Please design the lower cover of a spraying drone's nose. It shields the flight computer from mist and carries the pilot's camera and two spotlights.

Datum: the drone's middle; y forward, z up from the frame tray's underside.
- Tray: M4 threads at (±80, 320) and (±96, 408).
- Computer: hangs under the tray, 128 x 70 x 30 mm, centred at y = 385.
- Camera, 0.12 kg: top face at z = -77, y = 385; M4 threads at x = ±28, lead in the middle.
- Spotlights: snap into 20 mm holes in a 2.2 mm panel, at x = ±92, z = -57, looking forward and outward.
- Roof cover: meets this one at z = 67, with a skirt 2.5 mm deep and 1.1 mm thick outside. The outline there reaches y = 500 and x = ±175.
- Stereo cameras: 54 x 30 mm faces below that seam at (±119, 487), turned 23 degrees outward.
- Frame corners and front tube: keep below z = -11 behind y = 305, or 325 beyond x = ±116.
- Radio antennas: 17 mm across, hang from the frame corners at (±138, 292).
- Arm levers: when lifted, their backs run from (±160, 324) to (±186, 422), at z = 31 to 60.

Sun, rain, pesticide, daily washing. 20,000 a year.

The cover lives in sun and is washed daily, so I choose ASA, which weathers well without paint. It is moulded with a 2.2 mm wall, which is also the panel that the spotlights snap into.

The sides are flat facets that lean outward toward the seam, so the shell leaves the mould. At the seam the wall is stepped to a tongue, 1 mm thick at its tip and 1.8 mm at its foot, which stands inside the roof's skirt with 0.15 mm of play. Water running down the roof then drips outside.

Four deep wells rise 77 mm from the floor to the tray. Their seats take short M4 screws, and they widen downward for the driver and for draft. The upper edge is cut away for the frame corners and for both stereo cameras.

Water that still gets in leaves by two slots of 4 x 16 mm in the floor. The spotlights' holes lie in slanting facets, across the mould's draw, so they are drilled afterwards. The camera's holes are in the flat floor and come moulded.

The part in build123d (millimetres):

```python
"""Nose belly. Here the nose points toward -y, and the frame tray's underside is at z = 517."""

from collections import namedtuple
from functools import cache
from math import copysign, radians, tan
from build123d import *

def grid(xs, ys):
    return [(x, y) for x in xs for y in ys]


def both(v):
    return v, -v


def rect(x0, x1, y0, y1):
    return [(x0, y0), (x1, y0), (x1, y1), (x0, y1)]


def centred(length, width, x=0, y=0):
    return rect(x - length / 2, x + length / 2, y - width / 2, y + width / 2)


def symmetric(points):
    """Places, or an outline, from their half at +x."""
    return [*points, *((-x, y) for x, y in reversed(points))]


def toward(points, side, end):
    """Places that are given outward from the aircraft's middle, in one of its quarters."""
    return [(side * x, end * y) for x, y in points]


CENTRE = [(0, 0)]
LEFT, RIGHT, FRONT, REAR = 1, -1, -1, 1
ARM_Z = {FRONT: 550, REAR: 610}
CLEAR = {3: 3.4, 4: 4.5, 5: 5.5, 6: 6.6, 12: 12.5}
CORNER_FLOOR = -33
BELLY_SCREWS = {FRONT: symmetric([(80, 320), (96, 408)]), REAR: symmetric([(80, 326), (103, 366)])}
COVER_WALL, COVER_BLEND, WELL_D = 2.2, 10, 9
LAP, LAP_PLAY = 2.5, 0.15  # each roof's skirt laps over its belly
SEAM, ROOF, BELLY = {FRONT: 584, REAR: 646}, {FRONT: 634, REAR: 680}, {FRONT: 440, REAR: 545}
NOSE_FRONT, NOSE_CHEEK, NOSE_FLANK = (0, -500, SEAM[FRONT]), (86, -500, SEAM[FRONT]), (152, -472, SEAM[FRONT])
TAIL_BACK, TAIL_CHEEK, TAIL_FLANK = (0, 446, SEAM[REAR]), (106, 446, SEAM[REAR]), (140, 400, SEAM[REAR])
ROOF_FACETS = {
    FRONT: [(NOSE_FRONT, (0, -12, 1)), (NOSE_CHEEK, (5, -12, 1)), (NOSE_FLANK, (18, -4, 1)), ((0, -499, 593), (0, -5, 9)), ((118, -410, ROOF[FRONT]), (9, -2, 10)),
            ((0, 0, ROOF[FRONT]), (0, 0, 1)), ((0, -215, SEAM[FRONT]), (0, 20, 2)), ((0, 0, 550), (0, 0, -1))],
    REAR: [(TAIL_BACK, (0, 12, 3)), (TAIL_CHEEK, (9, 9, 3)), (TAIL_FLANK, (20, 0, 3)), ((0, 0, ROOF[REAR]), (0, 0, 1)),
           ((0, 236, SEAM[REAR]), (0, -20, 1)), ((0, 0, 620), (0, 0, -1))]}
BELLY_FACETS = {
    FRONT: [(NOSE_FRONT, (0, -12, -3.5)), (NOSE_CHEEK, (5, -12, -3.8)), (NOSE_FLANK, (18, -4, -5)), ((158, -346, SEAM[FRONT]), (12, 11, -1)),
            ((0, -240, 512), (0, 12, -5)), ((0, 0, BELLY[FRONT]), (0, 0, -1)), ((0, 0, 610), (0, 0, 1))],
    REAR: [(TAIL_BACK, (0, 12, -3)), (TAIL_CHEEK, (9, 9, -3)), (TAIL_FLANK, (20, 0, -3)), ((0, 0, BELLY[REAR]), (0, 0, -1)),
           ((0, 262, 570), (0, -12, -5)), ((0, 0, 670), (0, 0, 1))]}
BELLY_STEP, BELLY_STEP_Z = symmetric([(260, 100), (260, 433), (158, 325), (116, 325), (100, 305)]), -44  # cut away round the corners and trays
EYE_AT, EYE_SIZE, EYE_TURN = (116, -480), (54, 30), 23
LAMP_AT, LAMP_D = (92, 460), 20
CAMERA_Y = -385
CAMERA_SCREWS = grid(both(28), [0])
CAMERA_PORT = 14
DRAINS, DRAIN_SIZE = {FRONT: grid(both(55), [355]), REAR: symmetric(grid((60, 68, 76), [385]))}, (4, 16)
TAIL_GRIP, TAIL_GRIP_TOP = rect(68, 94, 408, 460), 561  # a finger's recess in each side of the tail's lower edge
CUT = Mode.SUBTRACT


def inset(points, d):
    """The polygon whose sides lie d further in."""
    way = copysign(1, sum(a[0] * b[1] - b[0] * a[1] for a, b in zip(points, points[1:] + points[:1])))
    moved = []
    for a, b, c in zip(points[-1:] + points[:-1], points, points[1:] + points[:1]):
        m, n = (Vector(p[1] - q[1], q[0] - p[0]).normalized() * way for p, q in ((a, b), (b, c)))
        corner = Vector(b) + (m + n) * (d / (1 + m.dot(n)))
        moved.append((corner.X, corner.Y))
    return moved


def outline(points, r=0, on=Plane.XY):
    with BuildSketch(on) as sketch:
        Polygon(*points, align=None)
        if r:
            fillet(sketch.vertices(), r)
    return sketch.sketch


def pad(points, z0, z1, r=0, draft=0, mode=Mode.ADD, on=Plane.XY):
    """A polygon with corners of radius r, extruded from z0 to z1; with draft it narrows toward z1."""
    base = outline(points, r, on.offset(z0))
    if draft:
        lean = abs(z1 - z0) * tan(radians(draft))
        loft([base, outline(inset(points, lean), r and max(r - lean, 0.3), on.offset(z1))], ruled=True, mode=mode)
    else:
        extrude(base, z1 - z0, dir=on.z_dir, mode=mode)


def pocket(points, z0, z1, r=0, draft=0, on=Plane.XY):
    pad(points, z0, z1, r, draft, CUT, on)


def boss(places, d, z0, z1, draft=0, mode=Mode.ADD, on=Plane.XY):
    """Round bosses, d across at z0; with draft they narrow toward z1."""
    tip = d / 2 - abs(z1 - z0) * tan(radians(draft))
    with Locations(*(on.location * Pos(x, y, (z0 + z1) / 2) for x, y in places)):
        if draft:
            Cone(*((d / 2, tip) if z1 > z0 else (tip, d / 2)), abs(z1 - z0), mode=mode)
        else:
            Cylinder(d / 2, abs(z1 - z0), mode=mode)


def bore(places, d, z0, z1, draft=0, on=Plane.XY):
    boss(places, d, z0, z1, draft, CUT, on)


def faceted(facets, depth, blend):
    """A body, symmetric in x, within its facets (point, outward normal) moved in by depth, its edges blended."""
    with BuildPart() as body:
        Box(2000, 2000, 2000)
        for (x, y, z), (i, j, k) in facets:
            for side in (1, -1) if i else (1,):
                split(bisect_by=Plane((side * x, y, z), z_dir=(side * i, j, k)).offset(-depth), keep=Keep.BOTTOM)
        fillet(body.edges(), blend - depth)
    return body.part


Drilling = namedtuple("Drilling", "kind at along d depth pitch", defaults=[None])
TAP_RUNOUT = 2  # pitches of drilled hole past the tap


def drilled(places, d, z0, z1, on=Plane.XY, kind="drill"):
    return [Drilling(kind, on.from_local_coords((x, y, z0)), on.z_dir * copysign(1, z1 - z0), d, abs(z1 - z0)) for x, y in places]


def drill(holes):
    """Cuts the holes; a tapped one ends in the hole of its tap drill."""
    add([Solid.make_cylinder(h.d / 2, h.depth, Plane(h.at, z_dir=h.along)) for h in holes], mode=CUT)
    pilots = [Solid.make_cylinder((h.d - h.pitch) / 2, h.depth + TAP_RUNOUT * h.pitch, Plane(h.at, z_dir=h.along)) for h in holes if h.kind == "tap"]
    if pilots:
        add(pilots, mode=CUT)


@cache
def roof_body(end, depth=0):
    return faceted(ROOF_FACETS[end], depth, COVER_BLEND)


@cache
def belly_body(end, depth=0):
    return faceted(BELLY_FACETS[end], depth, COVER_BLEND)


def wells(places, seat, mouth, depth, mode=Mode.ADD, on=Plane.XY):
    """Screw wells that open from their seat toward the outside; depth is 0 for their outer face and a wall for the inner one."""
    boss(places, WELL_D + 2 * (COVER_WALL - depth), seat + copysign(depth, mouth - seat), mouth, -1.5, mode, on)


def belly_room(end, depth):
    with BuildPart() as room:
        add(belly_body(end, depth))
        wells(toward(BELLY_SCREWS[end], LEFT, end), ARM_Z[end] + CORNER_FLOOR, BELLY[end] - 1, COVER_WALL - depth, CUT)
        for side in (LEFT, RIGHT) if end == REAR else ():
            pocket(inset(toward(TAIL_GRIP, side, end), -depth), TAIL_GRIP_TOP + depth, BELLY[end] - 1, 3 + depth, -3)
    return room.part


def lap_ring(end, outer, inner):
    """The band of the seam between two depths under the roof's skin."""
    wide, narrow = (section(roof_body(end, depth), Plane.XY.offset(SEAM[end]), mode=Mode.PRIVATE) for depth in (outer, inner))
    return wide - narrow


def belly_notches(end, mode):
    """For the corners, and at the nose for the stereo cameras."""
    pad(toward(BELLY_STEP, LEFT, end), ARM_Z[end] + BELLY_STEP_Z, SEAM[end] + 1, 0, -2, mode)
    for side in (LEFT, RIGHT) if end == FRONT else ():
        pad(centred(EYE_SIZE[0], 24), -EYE_SIZE[1], 1, 0, -3, mode, eye_plane(side))


def belly_shell(end):
    add(belly_room(end, 0))
    add(belly_room(end, COVER_WALL), mode=CUT)
    split(bisect_by=Plane.XY.offset(SEAM[end]), keep=Keep.BOTTOM)
    extrude(lap_ring(end, -COVER_WALL, COVER_WALL / 2 + LAP_PLAY), LAP + LAP_PLAY, (0, 0, -1), mode=CUT)
    belly_notches(end, CUT)
    for x, y in toward(DRAINS[end], LEFT, end):
        pocket(centred(*DRAIN_SIZE, x, y), BELLY[end], BELLY[end] + COVER_WALL, 1.5)
    bore(toward(BELLY_SCREWS[end], LEFT, end), CLEAR[4], BELLY[end], SEAM[end])


def eye_plane(side):
    """On the seam, behind a camera's window; y looks inward."""
    return Plane(Pos(side * EYE_AT[0], EYE_AT[1], SEAM[FRONT]) * Rot(0, 0, side * EYE_TURN))


def lamp_plane(side):
    """On the chin's corner facet, looking out."""
    (x0, y0, z0), (i, j, k) = BELLY_FACETS[FRONT][1]
    x, z = LAMP_AT
    return Plane((side * x, y0 - (i * (x - x0) + k * (z - z0)) / j, z), z_dir=(side * i, j, k))


LAMP_HOLES = [hole for side in (LEFT, RIGHT) for hole in drilled(CENTRE, LAMP_D, 0, -COVER_WALL - 1, lamp_plane(side))]


@cache
def nose_belly_moulding():
    with BuildPart() as cover:
        belly_shell(FRONT)
        bore([(x, CAMERA_Y + y) for x, y in CAMERA_SCREWS], CLEAR[4], BELLY[FRONT], BELLY[FRONT] + COVER_WALL)
        bore([(0, CAMERA_Y)], CAMERA_PORT, BELLY[FRONT], BELLY[FRONT] + COVER_WALL)
    return cover.part


with BuildPart() as cover:
    add(nose_belly_moulding())
    drill(LAMP_HOLES)

result = cover.part
```
